In a welding robot the cables rise through the hollow reducer that turns the arm on its base. This part separates them from the turning gears and their grease. It stands still with the base.

- Datum: underside of the base's deck; heights are upward.
- Below the deck, a collar with a 50.06 mm bore holds the part, from 14 to 1.5 mm below the datum.
- The narrowest turning piece around it has a 52 mm bore.
- A shaft seal for 50 mm turns around it between 120 and 128 mm, ±165° at up to 148°/s, with grease below.
- The turret's centre boss ends at 134 mm; the upper end must stand clear of it.
- Inside run a 28 mm bundle and a 15 mm lead, side by side. A plastic bush with a 45 mm bore is pushed into each end.
- Yearly need: 400.

The seal fixes the outside at 50 mm, and the cables need 28 + 15 = 43 mm side by side. A 2 mm wall leaves a 46 mm bore, and the end bushes leave 45 mm, enough for them. The outside keeps 1 mm from the turning gear all round.

The seal's lip runs directly on this surface, so rust would wear it and let grease out. Stainless 304 tube needs no coating that could wear through, and at 65 mm/s the lip doesn't call for a hardened surface.

The length is 152 mm. The lower end lies flush with the collar's end, which gives a 12.5 mm bonded joint. The upper end stands 138 mm above the datum, 4 mm clear of the turret's boss. The tube is turned from stock with a thicker wall, since drawn tube can be 0.25 mm off in diameter, too much for the collar's bore. The outside is then ground to 50 h8 and Ra 0.2 to 0.8 µm, without spiral marks, which would pump grease past the lip. The ends are faced on a lathe, with 0.7 mm chamfers so that neither the seal nor the bushes catch on an edge.

The collar leaves up to 0.1 mm of play. Over a 12.5 mm joint that lets the tube lean by about 1 mm at the seal, enough to touch the gear and let grease out. So the joint cures in a jig that holds the tube square to the collar's face.

The model, in FreeCAD:

```python
"""J1 cable tube. Its lower end is on z = 0, 14 mm below the underside of the deck; z points up."""

import FreeCAD as App
import Part
from FreeCAD import Vector

DECK_UNDER = 154
J1_TUBE_D = 50
J1_TUBE_WALL = 2
J1_TUBE_TOP = 292


def sleeve(inner, outer, z0, z1):
    base = Vector(0, 0, z0)
    return Part.makeCylinder(outer / 2, z1 - z0, base).cut(Part.makeCylinder(inner / 2, z1 - z0, base))


J1_TUBE_LENGTH = J1_TUBE_TOP - DECK_UNDER + 14

piece = sleeve(J1_TUBE_D - 2 * J1_TUBE_WALL, J1_TUBE_D, 0, J1_TUBE_LENGTH)
rims = [e for e in piece.Edges if isinstance(e.Curve, Part.Circle)]

result = piece.makeChamfer(0.7, rims)
Part.show(result)
```
